Heat from a motor controller must pass from the underside of its circuit board into an aluminium heat sink, while 44 V stays insulated from the metal. The sink's face is 46 × 46 mm with 3 mm corners. From its centre, four M3 screws stand at ±18 mm both ways, each through an insulating washer 6 mm across that holds board and sink 0.8 mm apart. Soldered leads begin 27 mm from the centre on two adjoining sides. The drone vibrates and works in damp air; 12,000 controllers are built yearly.

Solder joints make the board's underside uneven, so a hard insulator would touch only at the peaks. A soft sheet of filled silicone fills the hollows, conducts heat and insulates.

The sheet is 1 mm thick. The washers stop the screws at 0.8 mm, so beside them it is squeezed by a fifth, and the screws can't bend the board, however hard they are driven. Midway between them the sheet's own push bows the board slightly and the squeeze is less, so the silicone must be a soft gap-filler grade.

At 47 × 48 mm it covers the whole sink face and stands out by 0.5 mm on two sides and 1 mm on the others. The bare edge of the metal thus can't face the board directly, and the soldered leads stay clear. Four 6.2 mm holes go round the washers with 0.1 mm to spare. A flat outline with 3 mm corners is cut in one stroke of a steel-rule die.

The part in CadQuery (millimetres):

```python
"""Thermal pad. The centre of the sink's face lies at x = 18, y = 0."""

import cadquery as cq

ESC_POSTS = [(0, -18), (0, 18), (36, -18), (36, 18)]
SINK_X = 18
PAD_T = 1
PAD_SIZE = (47, 48)
PAD_HOLE = 6.2


result = (
    cq.Workplane("XY")
    .center(SINK_X, 0)
    .rect(*PAD_SIZE)
    .extrude(PAD_T)
    .edges("|Z")
    .fillet(3)
    .faces(">Z")
    .workplane(origin=(0, 0, 0))
    .pushPoints(ESC_POSTS)
    .hole(PAD_HOLE)
)
```
